This part hangs from a rising table and trips a limit switch at each end of its travel. Datum: the table's underside, on the mid-line, with y measured back from the column's rear face.

The table's tail ends at y = 13.5 and has two screw holes for M3 at x = ±9.5, y = 10. Both switches stand at y = 19 and are 10 mm in diameter. The one at x = 11.5 points up and must be touched when its tip is 6.5 mm below the table. The one at x = -11.5 points down and must be touched from below when its tip is 85 mm below the table. At the bottom of travel this second switch's body reaches to 2 mm under the table.

Between the switches is a slot 8 mm wide, with its floor at y = 6. The plungers push back with under 2 N. 60 a year, for vacuum.

One piece keeps both trip points at a fixed distance, so I mill it from stainless steel 304: a head under the table, a stem through the slot and a toe at the bottom.

The head is 27 mm wide and 6.5 thick, so its own underside trips the upward switch. It reaches back to y = 22, past that switch's axis. The stem is 6 mm wide, which leaves 1 mm on each side in the slot and 0.5 mm to its floor. The toe turns toward the other switch, with its top 85 mm below the table.

At the bottom of travel the second switch would run into the head. A recess therefore removes everything behind y = 13.5 on that side, from the table down to just above the toe, and clears the switch by 0.5 mm. The stem keeps a depth of 7 mm, ample for a plunger's push. Inside corners have a 3.2 mm radius, as a 6 mm cutter leaves them.

CAD program (build123d, mm):

```python
"""Lift striker. The origin lies on the table's underside, 28 mm in front of the column's rear face, so y here is the brief's y plus 28."""

import math
from dataclasses import dataclass
from build123d import *

PITCH = {2: 0.4, 2.5: 0.45, 3: 0.5, 4: 0.7, 6: 1, 10: 1}  # M10 is fine
WAYS = {"+X": (1, 0, 0), "-X": (-1, 0, 0), "+Y": (0, 1, 0), "-Y": (0, -1, 0), "+Z": (0, 0, 1), "-Z": (0, 0, -1)}
SIDES = (-1, 1)
TABLE_Z = 108.5
TAIL_Y = 41.5
TAIL_SCREW = (9.5, 38)
STEM_W, STEM_Y, LIFT_STRIKER_W, LIFT_STRIKER_END, LIFT_STRIKER_T, TOE_Z = 6, 34.5, 27, 50, 6.5, 23.5
RECESS_X = STEM_W / 2 + 1  # the striker's recess takes the thin end of the fillet under its head with it
INSIDE_R = 3.2  # what a 6 mm cutter leaves


@dataclass
class Holes:
    """Like holes that enter one face. tap: thread's depth; bore: (diameter, depth) of a counterbore; through: it comes out."""
    what: str
    face: str
    at: list
    d: float
    depth: float
    through: bool = True
    tap: float = 0
    ream: bool = False
    bore: tuple = None

    @property
    def core(self):
        return round(self.d - PITCH[self.d], 2) if self.tap else self.d


def tapped(what, face, at, size, depth, thread=None, through=None):
    return Holes(what, face, at, size, depth, thread is None if through is None else through, thread or depth)


def drill(groups):
    """Cuts the holes in the part that is being built."""
    for h in groups:
        with Locations(*[Plane(p, z_dir=WAYS[h.face]).location for p in h.at]):
            if h.bore:
                CounterBoreHole(h.d / 2, h.bore[0] / 2, h.bore[1], h.depth)
            else:
                Hole(h.core / 2, h.depth)
            if h.tap:
                Hole(h.d / 2, h.tap)


def block(x, y, z, mode=Mode.ADD):
    """A box between pairs of coordinates."""
    with Locations((sum(x) / 2, sum(y) / 2, sum(z) / 2)):
        Box(abs(x[1] - x[0]), abs(y[1] - y[0]), abs(z[1] - z[0]), mode=mode)


def corners_at(sketch, points):
    return [v for v in sketch.vertices() if any(math.dist((v.X, v.Y), p) < 0.01 for p in points)]


TAIL_BOLTS = [(i * TAIL_SCREW[0], TAIL_SCREW[1]) for i in SIDES]
TOE_TOP = TOE_Z - TABLE_Z  # the striker's origin lies under the table
LIFT_STRIKER_HOLES = [tapped("table screws", "+Z", [(*p, 0) for p in TAIL_BOLTS], 3, LIFT_STRIKER_T)]

half, stem = LIFT_STRIKER_W / 2, STEM_W / 2
with BuildPart() as striker:
    with BuildSketch(Plane.XZ.offset(-STEM_Y)) as side:
        Polygon((half, 0), (-half, 0), (-half, -LIFT_STRIKER_T), (-stem, -LIFT_STRIKER_T), (-stem, TOE_TOP), (-half, TOE_TOP), (-half, TOE_TOP - STEM_W),
                (stem, TOE_TOP - STEM_W), (stem, -LIFT_STRIKER_T), (half, -LIFT_STRIKER_T), align=None)
        fillet(corners_at(side, [(-stem, -LIFT_STRIKER_T), (stem, -LIFT_STRIKER_T), (-stem, TOE_TOP)]), INSIDE_R)
    extrude(amount=STEM_Y - LIFT_STRIKER_END)
    block((-half, RECESS_X), (TAIL_Y, LIFT_STRIKER_END), (TOE_TOP + INSIDE_R, 0), Mode.SUBTRACT)  # passes the upper switch
    drill(LIFT_STRIKER_HOLES)

result = striker.part
```
